When the user presses an oven's door button, this lever turns the push into a lift of the latch. Its axis runs left to right; take as datum that axis and the right face of the board that holds its left end. The board is 2.5 mm thick with a 4.3 mm bore, and a 3 mm ear with a 4.4 mm bore begins 74.5 to the right. A push rod with a 4 mm tip, 68.5 to the right and 23 below the axis, starts 2 mm in front of it and moves 7 mm to the rear. The latch hook, 4 thick and centred 4.5 to the right, has its underside 17.9 above and 19.7 behind the axis, and there the underside slopes down toward the front at 17°; the hook must rise at least 5 mm against 15 N of spring and friction. The lever works in warm, dry air, and 200,000 are needed yearly.

Rod and hook are 64 mm apart along the axis, so the lever is mainly a torsion member. It is moulded in PA6-GF30 for stiffness, with the parting line following paddle and arm.

A web 14 mm high and 4 thick joins the two ends. The hook's 15 N at 19.7 mm gives 295 N mm. Its slope also pushes the arm to the rear with 15 × tan 17° = 4.6 N, 17.9 mm above the axis, which adds 82 N mm. The web thus carries 377 N mm, and about 377 / (0.28 × 14 × 4²) = 6 MPa of shear. At the right the web drops to a paddle 28 mm below the axis, 5 past the rod's centre.

The arm rises to the rear at 37.5° and ends in a rounded tip just under the hook. A 7 mm push turns the lever by about 17°, which lifts the hook by about 6 mm. The arm is 10 mm wide and so covers the 4 mm hook with room on both sides.

The 4 mm journals run with 0.3 and 0.4 mm of play.

The model, in CadQuery:

```python
"""Release lever.

x runs from the oven's left side, so the board's right face is at x = LATCH_X = 330.5.
The lever's axis is at y = z = 0, with y up and z toward the user.
The second figures of ROD_AT and LEVER_AT are heights above the table.
"""

from math import cos, radians, sin
import cadquery as cq

WALL = 2.5
ROD_AT = (399, 34)
LATCH_X = 330.5
LEVER_AT, LEVER_T, ARM_L, ARM_W, ARM_RISE, EAR_X = (7, 57), 4, 24.7, 10, 37.5, 405

r, left, right = LEVER_T / 2, LATCH_X + 0.5, EAR_X - 0.5
rod_start = LATCH_X - WALL - 0.5
rod = (
    cq.Workplane("YZ", origin=(rod_start, 0, 0))
    .circle(LEVER_T / 2)
    .extrude(EAR_X + 3.2 - rod_start)
)

paddle, low = ROD_AT[0] - 6, ROD_AT[1] - LEVER_AT[1] - 5
plate = (
    cq.Workplane("XY")
    .polyline([(left, 0), (left, -14), (paddle, -14), (paddle, low), (right, low), (right, 0)])
    .close()
    .extrude(r, both=True)
    .edges("|Z").edges("<Y").fillet(2)
    .edges("|Z").edges("<X").edges("<Y").fillet(2)
    .edges("|Z").edges(cq.selectors.NearestToPointSelector((paddle, -14, 0))).fillet(5)
)

arm_plane = cq.Plane(
    origin=(left + ARM_W / 2 + 0.2, 0, 0),
    xDir=(1, 0, 0),
    normal=(0, sin(radians(ARM_RISE)), -cos(radians(ARM_RISE))),
)
arm = (
    cq.Workplane(arm_plane)
    .slot2D(ARM_W, LEVER_T - 0.2)
    .extrude(ARM_L + r - 0.1)
    .faces("<Z").edges().fillet(r - 0.2)
)

result = rod.union(plate).union(arm)
```
